A wheel's bearing tube must be held to the 3 mm side wall of a robot's hull, and this part passes on everything the wheel feels: 415 N m of drive torque and up to 1.12 kN m of tilting. From the axle's centre, the wall has a 118 mm square opening and M12 threads behind it at 85 fore and aft, heights 0 and 48 up and down; the tube has an 80.4 mm neck with an 85 mm shoulder on the wheel side. Through the opening a gearbox, 115 mm square with four M8 threads on a 130 circle at 45 degrees, bolts up from inside, square to the tube. The wall's flat ends 79 below the axle, and we build 400 a year.

Tilting is the governing load. Each column of three bolts takes half, 0.56 kN m, which twists the plate between bolts and tube. Across the gearbox holes 122 mm of plate height is left, so 10 mm thickness gives 3 x 560,000 / (122 x 100) = 138 MPa of shear. At 6 mm it would be over 380, beyond S355.

The outline is 206 x 140 mm with 15 mm corners. It reaches 70 mm below the axle, inside the wall's flat, and leaves 18 mm from the centres of the M12 holes to the edge. The top and bottom bolts see 1.12 / (2 x 0.096) = 5.8 kN each.

I cut it by laser with an 80.6 mm bore, which drops over the neck to the shoulder for welding. Welding pulls a plate out of true, so the gearbox face is milled square to the tube afterwards, and the gearbox holes are drilled then too.

The part in FreeCAD (millimetres):

```python
"""Drive flange."""

import math
import FreeCAD as App
import Part
from FreeCAD import Vector

CLEAR = {3: 3.4, 4: 4.5, 5: 5.5, 6: 6.6, 8: 9, 10: 11, 12: 13.5}  # ISO 273, medium
FLANGE = (206, 140, 10)
FLANGE_BOLTS = [(x, y) for x in (-85, 85) for y in (-48, 0, 48)]
GEARBOX_PCD = 130
REGISTER = 80


def circle_of(diameter, count, start=0):
    turns = [math.radians(start + 360 * k / count) for k in range(count)]
    return [(diameter / 2 * math.cos(a), diameter / 2 * math.sin(a)) for a in turns]


def plate(length, width, thickness, holes=(), radius=3):
    """A flat piece about the z axis. holes: (points, diameter)."""
    part = Part.makeBox(length, width, thickness, Vector(-length / 2, -width / 2, 0))
    if radius:
        corners = [e for e in part.Edges if e.BoundBox.ZLength > thickness / 2]
        part = part.makeFillet(radius, corners)
    drills = [
        Part.makeCylinder(diameter / 2, thickness + 2, Vector(x, y, -1))
        for points, diameter in holes
        for x, y in points
    ]
    return part.cut(drills) if drills else part


def gearbox_screws():
    return circle_of(GEARBOX_PCD, 4, 45)


result = plate(*FLANGE, [([(0, 0)], REGISTER + 0.6), (FLANGE_BOLTS, CLEAR[12]), (gearbox_screws(), CLEAR[8])], 15)
Part.show(result)
```
